We need the arm that carries a rear lift guide out from the sweeper's main rail. Measure from the rail's flat outer face and its top; the rail is 60 mm high.

- A guide sleeve, 37.8 mm in diameter, passes upright through the arm 70 mm out. Its collar rests level with the rail's top.
- A deck post, 16 mm in diameter, stands on the same level 200 mm out.
- An end plate, 60 mm fore and aft by 40 mm high, meets the arm's end 234 mm out. Its top is also level with the rail's.

All lie on one line square to the rail. An actuator leaves 52 mm of room ahead of that line.

With a full litter box tipped, the sleeve twists the arm with up to 210 N m about its length. It lives outdoors over a wet road. We build 200 a year.

The main load is twist, so a closed section suits it. I saw 234 mm from 60 × 40 × 3 box tube in S235, laid flat: 60 mm fore and aft, 40 mm high. That matches the end plate and stays inside the 52 mm ahead of the line.

In the full section 210 N m gives about 17 MPa (210,000 / (2 × 57 × 37 × 3)), far below the 136 MPa or so at which the steel yields in shear (235 / √3).

The 38 mm hole goes through both broad walls, 70 mm from the rail. It leaves 0.2 mm round the sleeve's diameter for fitting and 11 mm of wall on each side. The sleeve is welded in, so it ties both walls together where the hole weakens them.

The ends are square cuts for welding to the rail and end plate. The arm is powder-coated with the finished frame.

The model, in CadQuery:

```python
"""Rear outrigger. x runs out from the sweeper's middle, with the rail's outer face at x = 220; z = 0 is the arm's mid-height, 20 under the rail's top."""

import cadquery as cq

HALF_W = 465
WALL = 3
RAIL_X = 200
RAIL_W = 40
RAIL_H = 60
RAIL_OUT = RAIL_X + RAIL_W / 2
END_T = 8
OUTRIGGER_END = HALF_W - WALL - END_T
GUIDE_X = 290


def box_tube(w, h, wall, start, end):
    """Hollow section along x; w lies along y and h along z."""
    section = cq.Workplane("YZ", origin=(start, 0, 0))
    outer = section.rect(w, h).extrude(end - start).edges("|X").fillet(wall + 1)
    inner = section.rect(w - 2 * wall, h - 2 * wall).extrude(end - start).edges("|X").fillet(1)
    return outer.cut(inner)


end = OUTRIGGER_END
d = 38
x = GUIDE_X
wall = 3

result = (
    box_tube(RAIL_H, RAIL_W, wall, RAIL_OUT, end)
    .copyWorkplane(cq.Workplane("XY", origin=(0, 0, RAIL_W / 2)))
    .pushPoints([(x, 0)])
    .hole(d)
)
```
